Two hydraulic cylinders raise and lower the digging boom of a seabed trencher. A pin joins each end of a cylinder to its bracket.

- The cylinder's eye is 45 mm wide with a 40 mm bore. It turns on the pin under load.
- The bracket has two plates, 25 mm thick and 46 mm apart, also bored 40.
- Push of up to 157 kN.
- A locking plate to DIN 15058, 6 mm thick, is screwed to the outer face of one bracket plate. Its edge lies 14.3 mm from the pin's axis, and must stop the pin from turning and from sliding out.
- Grease must reach the middle of the eye from that same end, through an M8 nipple.
- Sea water and grit.
- Eight a year, to be knocked out and reused in service.

Bending decides the steel. Half the push, 78.5 kN, acts on a lever of 12.5 + 0.5 + 11.25 = 24.25 mm: 1.9 kNm. At the cross hole for grease, in its worst position, the section modulus is about 5.2 cm³, so the stress is about 370 MPa. Mild steel would yield; quenched and tempered 42CrMo4 holds.

The pin is turned from bar, ground, and hard-chromed against grit and rust to a finished 39.92 mm. It is 109 mm long: 96 through bracket and eye, 1 beyond one side and 12 beyond the other.

In that longer end a slot 6.6 mm wide, with its floor 14 mm from the axis, takes the locking plate. An M8 thread there takes the nipple. A 6.8 mm bore leads the grease to the middle, where a 4 mm cross hole lets it out into the eye. Both ends have 1 mm lead-ins.

The model, in FreeCAD:

```python
"""Boom ram pin."""

import FreeCAD as App
import Part
from FreeCAD import Vector

PIN_PLAY = 0.08
PIN_FLOAT = 1
THREAD_L = {3: 8, 5: 10, 6: 12, 8: 18, 10: 16, 12: 22, 16: 34}
CAP_T = 6
KEEPER_DEPTH = 6
PIN_HEAD, KEEPER_PLAY, GREASE_D, GREASE_REACH, GREASE_OUTLET = 12, 0.3, 6.8, 68, 4
RAM_LUG_T = 25
BOOM_RAM_PIN, BOOM_RAM_FOOT = 40, 45
X, Z = Vector(1, 0, 0), Vector(0, 0, 1)

BOOM_GRIP = BOOM_RAM_FOOT + 1 + 2 * RAM_LUG_T


def bore(face, direction, d, depth):
    """A flat-ended hole of the given depth, from a point on a face."""
    return Part.makeCylinder(d / 2, depth, face, direction)


def grease_outlet(grip):
    return max(grip / 2 + PIN_HEAD - GREASE_REACH, 0)


d = BOOM_RAM_PIN
grip = BOOM_GRIP

head = Vector(0, 0, grip / 2 + PIN_HEAD)
bar = Part.makeCylinder((d - PIN_PLAY) / 2, PIN_FLOAT + grip + PIN_HEAD, Vector(0, 0, -grip / 2 - PIN_FLOAT))
bar = bar.makeChamfer(1, [e for e in bar.Edges if isinstance(e.Curve, Part.Circle)])

slot_h = CAP_T + 2 * KEEPER_PLAY
slot = Part.makeBox(d, d, slot_h, Vector(-d / 2, KEEPER_DEPTH - d - d / 2, (grip + CAP_T - slot_h) / 2))
bar = bar.cut(slot)

bar = bar.cut(bore(head, -Z, 8, THREAD_L[8]))
bar = bar.cut(bore(head, -Z, GREASE_D, grip / 2 + PIN_HEAD - grease_outlet(grip) + GREASE_OUTLET))
bar = bar.cut(bore(Vector(d / 2, 0, grease_outlet(grip)), -X, GREASE_OUTLET, d))

result = bar.removeSplitter()
Part.show(result)
```
